- A foil coil is wound round this piece, which then slides over a reactor limb and separates the coil from the core. A mandrel can support it during winding.
- Datum: the limb's axis. The limb is 60 mm wide. Frame plates of the same width lie on its front and rear, with outer faces 40.5 mm from the axis.
- A 3 mm wedge is driven in over the front plate afterwards.
- The coil is 174 mm high, between yokes 185 mm apart. Its spacers need a seat over the full height.
- The inner turn passes 37.5 mm from the axis at the sides and 47.5 mm behind.
- Insulation: 4 kV test, at up to 180 °C.
- An outer coil rests on one flank only, 46 mm off the axis. A fault pushes it along the limb with 3 kN, and this piece must stop it tipping.
- 1,800 a year.

Filament-wound glass-fibre tube of rectangular section insulates, stands 180 °C and only has to be sawn to 174 mm, the coil's height.

The bore is 61 x 84 mm. That gives 0.5 mm beside the limb on each side. In depth, the 81 mm over the plates and the 3 mm wedge fill it completely, so the wedge pulls the rear wall against the rear plate.

The close fit matters most on the outer coils. There, 3 kN acting 46 mm off the axis makes a couple of 3,000 × 46/174, or about 800 N at each end of the tube, and the limb takes it. With more play the coil would lean further before it bore.

The wall is 2 mm, which is ample for 4 kV and leaves 5 mm for air at the sides and rear. The outer corners have a 2.5 mm radius, so that the first turn can bear on them without a crease.

The model, in FreeCAD:

```python
"""Former."""

import FreeCAD as App
import Part
from FreeCAD import Vector

LIMB = 60  # width of a limb and height of a yoke
STACK = 75
TIE_T = 3
TIE_Y = STACK / 2 + TIE_T
COIL_H = 174
WEDGE_T = 3
FORMER_PLAY = 0.5  # beside the limb, which keeps the outer coils upright where they overhang the yokes
FORMER_WALL = 2


def rounded_block(width, depth, radius):
    corner = Vector(-width / 2, -WEDGE_T / 2 - depth / 2, 0)
    block = Part.makeBox(width, depth, COIL_H, corner)
    upright = [e for e in block.Edges if abs(e.CenterOfMass.z - COIL_H / 2) < 0.01]
    return block.makeFillet(radius, upright)


width, depth = LIMB + 2 * FORMER_PLAY, 2 * TIE_Y + WEDGE_T
outer = rounded_block(width + 2 * FORMER_WALL, depth + 2 * FORMER_WALL, FORMER_PLAY + FORMER_WALL)
inner = rounded_block(width, depth, FORMER_PLAY)
former = outer.cut(inner)

result = former
Part.show(result)
```
